At the front of a washing lance, a steel pressure pipe must end in a joint that a depot can undo. Design that end piece.

The pipe is 316 stainless, 9.525 mm outside with a 1.6 mm wall, and the piece becomes part of it for good. During assembly pipe and end slide through a bush of 14.4 mm bore. The pipe's other end has flats for a 19 mm spanner.

The nozzle holder screws on. It has a G 1/4 internal thread, 11.3 mm long from its mouth, in an 11.8 mm core hole. A flat seat lies 14 mm from the mouth. In that seat is a recess, 10 mm across, with an O-ring of 7 mm bore. Metal must meet metal outside the ring.

Water is at 200 bar, rated for 300, with a bore of at least 6 mm. 100 a year.

The end is welded to a 316 pipe, so it is turned from 316 too. A 9.6 mm socket, 10 mm deep, takes the pipe and lines it up for the weld. Its outside is 14 mm, which passes the 14.4 mm bush.

Sealing is at the tip. A flat nose, 11.5 mm in diameter, enters the 11.8 mm core hole. Its 6.5 mm bore leaves a face that covers the O-ring and still lands on metal from 10 to 11.5 mm. The nose starts where the thread ends and is 5 mm long, so it reaches the seat while the body's shoulder stays 3 mm off the holder's mouth.

At 300 bar the 10 mm sealed circle pushes with 30 × 78.5 = 2.36 kN. Even if all of that reached the thread's relief, 11 mm outside and 6.5 inside, it would be only 2,360/62 = 38 MPa. The highest stress is in the socket's wall, since water gets in past the pipe's end: 30 × (14² + 9.6²)/(14² − 9.6²) = 83 MPa round the wall. 316 yields at about 205 MPa, so it carries this with a factor of about 2.5.

The piece is round all over, so a spanner on the pipe's other end holds it while the holder turns. Tighten to 10 N m: that presses the nose home with about 10/(0.2 × 0.0132) = 3.8 kN, more than the water's 2.36, and twists the pipe to 73 MPa. In shear 316 yields at about 205/√3 = 118 MPa, so at 16 N m the pipe would yield.

The part in CadQuery (millimetres):

```python
"""Outlet end. TIG-welded on the pipe; G1/4, with a flat nose that seats in the nozzle holder.
The origin is on the socket's floor, with z toward the holder, whose mouth comes to z = 6."""

import cadquery as cq

G_QUARTER = 13.157  # G1/4 to ISO 228, as on pressure washer fittings
LEAD_IN = 0.5
PIPE_END_D = 14
OUTLET_L, OUTLET_THREAD, OUTLET_NOSE = 20, (6, 15), 11.5
WATER_BORE = 6.5
INLET_SOCKET = 10
SOCKET_BORE = 9.6
RELIEF_W, RELIEF_D = 3, 11
OUTLET_OUT = [
    (0, -INLET_SOCKET),
    (PIPE_END_D - 1, -INLET_SOCKET),
    (PIPE_END_D, LEAD_IN - INLET_SOCKET),
    (PIPE_END_D, OUTLET_THREAD[0] - RELIEF_W),
    (RELIEF_D, OUTLET_THREAD[0] - RELIEF_W),
    (RELIEF_D, OUTLET_THREAD[0]),
    (G_QUARTER, OUTLET_THREAD[0]),
    (G_QUARTER, OUTLET_THREAD[1] - 0.8),
    (OUTLET_NOSE, OUTLET_THREAD[1]),
    (OUTLET_NOSE, OUTLET_L),
    (0, OUTLET_L),
]  # (diameter, z)

result = (
    cq.Workplane("XZ")
    .polyline([(d / 2, z) for d, z in OUTLET_OUT])
    .close()
    .revolve(360, (0, 0, 0), (0, 1, 0))
    .faces(">Z")
    .workplane(origin=(0, 0, OUTLET_L))
    .hole(WATER_BORE)
    .faces("<Z")
    .workplane(origin=(0, 0, -INLET_SOCKET))
    .hole(SOCKET_BORE, INLET_SOCKET)
)
```
